A 45 kg motor hangs on a vertical bulkhead with its shaft upward and must shift sideways by at least 20 mm to tension a flat belt; this piece joins the two. From a common centre, the bulkhead has M12 threads 150 mm to each side and 106 mm up and down, and a ledge 16 mm deep with its top 126 mm below; the motor has IEC 132S feet, 16 mm thick, with 12 mm holes on 216 x 140 mm, outer edges 125 mm to each side and 88 mm up and down, and its shaft 132 mm from their soles. An M12 jack screw pushes from the right at mid-height, with its axis 12 mm off the bulkhead and its tip 180 mm from the centre in the middle setting. The yearly need is 150, inside the machine's base.

The motor's feet and the bulkhead's threads don't line up, and the motor has to slide, so a plate with slots goes between them. I cut it by laser from 16 mm S235, 360 x 252 mm. Its lower edge then rests on the ledge while the screws are slack, and its right edge meets the jack screw.

The four slots are 37.5 x 13.5 mm, which gives 24 mm of movement on M12 screws. They lie above and below the feet, so the screws can be reached with the motor in place.

The feet bolt to four tapped M10 holes, because a nut behind the plate would foul the bulkhead. The 16 mm thickness gives those threads room and puts the jack screw's axis on the plate's edge. The load is modest: 45 kg at 148 mm from the bulkhead is 65 N m, or about 310 N on the upper pair of screws.

The model, in FreeCAD:

```python
"""Motor plate."""

import FreeCAD as App
import Part
from FreeCAD import Vector

MAIN_MOTOR = dict(h=132, a=216, b=140, c=89, hole=12, foot=16, shaft=38, end=80, key=10, over_key=41, tap=12, d=258, length=357, top=188, box=120, box_turn=0)
PLATE_W, PLATE_H, PLATE_T, PLATE_SLOTS, TAKE_UP = 360, 252, 16, (300, 212), 24
CLEAR = {4: 4.5, 5: 5.5, 6: 6.6, 8: 9, 10: 11, 12: 13.5}
BACK = Vector(0, 1, 0)


def span(size, middle=0):
    return middle - size / 2, middle + size / 2


def grid(xs, ys, zs):
    """Every point of these coordinates, each a number or several."""
    xs, ys, zs = (v if isinstance(v, (tuple, list)) else (v,) for v in (xs, ys, zs))
    return [Vector(x, y, z) for x in xs for y in ys for z in zs]


def holes(points, way, d, depth):
    return [Part.makeCylinder(d / 2, depth, p, way) for p in points]


def slab(us, vs, radius, amount):
    """A rectangle with round corners, extruded."""
    box = Part.makeBox(us[1] - us[0], amount, vs[1] - vs[0], Vector(us[0], 0, vs[0]))
    corners = [e for e in box.Edges if e.BoundBox.YLength > amount / 2]
    return box.makeFillet(radius, corners)


def slots(points, length, width, amount):
    r = width / 2
    half = length / 2 - r
    shapes = []
    for p in points:
        right_top, right_bottom = p + Vector(half, 0, r), p + Vector(half, 0, -r)
        left_top, left_bottom = p + Vector(-half, 0, r), p + Vector(-half, 0, -r)
        outline = Part.Wire([
            Part.Arc(right_top, p + Vector(half + r, 0, 0), right_bottom).toShape(),
            Part.LineSegment(right_bottom, left_bottom).toShape(),
            Part.Arc(left_bottom, p + Vector(-half - r, 0, 0), left_top).toShape(),
            Part.LineSegment(left_top, right_top).toShape(),
        ])
        shapes.append(Part.Face(outline).extrude(BACK * amount))
    return shapes


plate = slab(span(PLATE_W), span(PLATE_H), 8, PLATE_T)
plate = plate.cut(slots(grid(span(PLATE_SLOTS[0]), 0, span(PLATE_SLOTS[1])), TAKE_UP + CLEAR[12], CLEAR[12], PLATE_T))
plate = plate.cut(holes(grid(span(MAIN_MOTOR["a"]), 0, span(MAIN_MOTOR["b"])), BACK, 10, PLATE_T))  # IEC 132S base

result = plate
Part.show(result)
```
